The output end of a planetary gearbox needs its housing: it holds the output shaft's bearings and bolts the unit to the machine. Datum is the joint face with the ring gear.

Ring gear: 115 outside, seat 100 H6 x 4.5; eight M4 screws on a 107 circle, first at 22.5°, stand 8 out of it, and two 4 mm pins at -12° and 168° stand 6 out. Bearings: two angular contact, 62 x 14, back to back, the first starting at 1.5, with a spacer of about 2 between the inner rings. A 92 mm disc turns up to 0.5 past the datum.

Machine: face at 31, bore 80 H7 and 5 deep, four M10 screws on a 100 circle at 45°.

Loads: 184 Nm; on the shaft 1,500 N radial, 30 beyond the machine face, and 2,100 N toward the gears. Range -20 to +80 °C. Keep it light. 1,000 a year.

Temperature settles the material. In aluminium the 62 mm seats would grow 0.045 more than the bearings at 80 °C and let them go. C45 grows with them, so a 61.985 bore keeps its light press.

It is turned from bar, with spigot, joint face and both seats in one chucking. Between the seats stands a rib 2 wide and 56 in bore. Both outer rings bear on it, it takes the 2,100 N thrust, and its width sets the spacer and so the preload. The spigot is 100 n6 x 4, a press in the ring gear; a 94 mm recess inside it clears the disc by 1 mm all round.

Steel is heavy, so four curved pockets, 11 wide, are milled from the gear side to 26 deep. They leave 4.5 mm round the bearing seats and a 5 mm floor. They stop short of the 45° lines, where the M10 threads go in 16 deep with 5 mm of wall to the pockets and 2.5 to the outside. The 80 mm pilot stands 4 high.

CAD program (CadQuery, mm):

```python
"""Output flange."""

from math import cos, radians, sin, tan
import cadquery as cq

BODY_D = 115
LEAD_IN = 0.5  # chamfer on spigots, seats and bores
BURR = 0.3  # broken edge
PITCH = {3: 0.5, 4: 0.7, 6: 1, 8: 1.25, 10: 1.5}  # ISO coarse threads
DRILL_POINT = 140
BEARING_D = 62
BEARING_W = 14
ADAPTER_L = 57.5
CORNER_ANGLE = 45
TIE_CIRCLE = 107
TIE_THREAD = 4
TIES = 8
TIE_ANGLE, TIE_THREAD_DEPTH = 180 / TIES, 10
SPRING_PIN_D = 4
SPRING_PIN_ANGLE = 12
SPRING_PIN_ROOM = 7
SPIGOT_D, SPIGOT_L = 100, 4
SPIGOT_FIT_D = SPIGOT_D + 0.02  # as drawn; made to n6, 0.023 to 0.045 over 100, it is pressed into the ring gear's H6 seat and has no play
RING_L = 43
FLANGE_L, FLANGE_EDGE, PILOT_D, PILOT_H = 31, 0.8, 80, 4
MOUNT_CIRCLE, MOUNT_THREAD, MOUNT_THREAD_DEPTH = 100, 10, 16
DISC_ROOM_D, DISC_ROOM_DEPTH = 94, 1.5
FLANGE_BORE = BEARING_D - 0.015  # M7, a light press fit for both output bearings
RIB_D, RIB_W = 56, 2  # both outer rings bear on it
POCKET_R, POCKET_W, POCKET_ARC, POCKET_FLOOR = 41, 11, 58, 26  # lightening pockets
X_FLANGE = ADAPTER_L + RING_L
X_REAR_BEARING = X_FLANGE + DISC_ROOM_DEPTH
X_RIB = X_REAR_BEARING + BEARING_W
RIB_Z = X_RIB - X_FLANGE
FLANGE_OUTSIDE = [(SPIGOT_FIT_D, -SPIGOT_L, LEAD_IN), (SPIGOT_FIT_D, 0), (BODY_D, 0, BURR), (BODY_D, FLANGE_L, FLANGE_EDGE),
                  (PILOT_D, FLANGE_L), (PILOT_D, FLANGE_L + PILOT_H, LEAD_IN)]
FLANGE_INSIDE = [(DISC_ROOM_D, -SPIGOT_L, BURR), (DISC_ROOM_D, DISC_ROOM_DEPTH), (FLANGE_BORE, DISC_ROOM_DEPTH, LEAD_IN), (FLANGE_BORE, RIB_Z),
                 (RIB_D, RIB_Z, BURR), (RIB_D, RIB_Z + RIB_W), (FLANGE_BORE, RIB_Z + RIB_W), (FLANGE_BORE, FLANGE_L + PILOT_H, LEAD_IN)]


def polar(r, angle):
    return r * cos(radians(angle)), r * sin(radians(angle))


def circle_of(d, count, first=0):
    return [polar(d / 2, first + 360 * k / count) for k in range(count)]


MOUNT_HOLES = circle_of(MOUNT_CIRCLE, 4, CORNER_ANGLE)
TIE_HOLES = circle_of(TIE_CIRCLE, TIES, TIE_ANGLE)
FLANGE_SPRING_PIN_HOLES = circle_of(TIE_CIRCLE, 2, -SPRING_PIN_ANGLE)  # so the ring fits either way round


def chamfered(corners):
    """The points (diameter, z) of a turned outline, with its chamfers cut."""
    points = []
    for k, (d, z, *size) in enumerate(corners):
        if not size:
            points.append((d, z))
            continue
        for d2, z2, *_ in (corners[k - 1], corners[(k + 1) % len(corners)]):
            step = cq.Vector((d2 - d) / 2, z2 - z, 0).normalized() * size[0]
            points.append((d + 2 * step.x, z + step.y))
    return points


def turned(corners):
    """A turned piece, from its closed outline (diameter, z)."""
    outline = [(d / 2, z) for d, z in chamfered(corners)]
    return cq.Workplane("XZ").polyline(outline).close().revolve(360, (0, 0, 0), (0, 1, 0))


def tap_drill(thread):
    return round(thread - PITCH[thread] + 0.01, 1)


def tap_drill_depth(thread, depth):
    return round(depth + 3 * PITCH[thread])


def point_length(d):
    return d / 2 / tan(radians(DRILL_POINT / 2))


def tapped(thread, depth):
    """A countersunk tapped hole, down from z = 0; its tap drill ends in a point."""
    core, end = tap_drill(thread), tap_drill_depth(thread, depth)
    return turned([(thread + 2 * BURR, 0), (thread, -BURR), (thread, -depth), (core, -depth),
                   (core, -end), (0, -end - point_length(core)), (0, 0)])


def pin_hole(d, depth):
    """A drilled blind hole with a lead-in, down from z = 0."""
    return turned([(d + 2 * BURR, 0), (d, -BURR), (d, -depth), (0, -depth - point_length(d)), (0, 0)])


def on_front(tool, z, points):
    """Copies of a tool on a face that looks toward the output."""
    return [tool.translate((x, y, z)) for x, y in points]


def on_back(tool, z, points):
    """Copies of a tool on a face that looks toward the motor."""
    return on_front(tool.rotate((0, 0, 0), (1, 0, 0), 180), z, points)


flange = turned([*FLANGE_OUTSIDE, *reversed(FLANGE_INSIDE)])

pocket_inner, pocket_outer = POCKET_R - POCKET_W / 2, POCKET_R + POCKET_W / 2
pocket = (
    cq.Workplane("XY", origin=(0, 0, DISC_ROOM_DEPTH))
    .moveTo(*polar(pocket_inner, -POCKET_ARC / 2))
    .threePointArc((pocket_inner, 0), polar(pocket_inner, POCKET_ARC / 2))
    .threePointArc(
        tuple(a + b for a, b in zip(polar(POCKET_R, POCKET_ARC / 2), polar(POCKET_W / 2, POCKET_ARC / 2 + 90))),
        polar(pocket_outer, POCKET_ARC / 2),
    )
    .threePointArc((pocket_outer, 0), polar(pocket_outer, -POCKET_ARC / 2))
    .threePointArc(
        tuple(a + b for a, b in zip(polar(POCKET_R, -POCKET_ARC / 2), polar(POCKET_W / 2, -POCKET_ARC / 2 - 90))),
        polar(pocket_inner, -POCKET_ARC / 2),
    )
    .close()
    .extrude(POCKET_FLOOR - DISC_ROOM_DEPTH)
)

tools = [
    *[pocket.rotate((0, 0, 0), (0, 0, 1), 90 * k) for k in range(4)],
    *on_back(tapped(TIE_THREAD, TIE_THREAD_DEPTH), 0, TIE_HOLES),
    *on_back(pin_hole(SPRING_PIN_D, SPRING_PIN_ROOM), 0, FLANGE_SPRING_PIN_HOLES),
    *on_front(tapped(MOUNT_THREAD, MOUNT_THREAD_DEPTH), FLANGE_L, MOUNT_HOLES),
]
for tool in tools:
    flange = flange.cut(tool)

result = flange
```
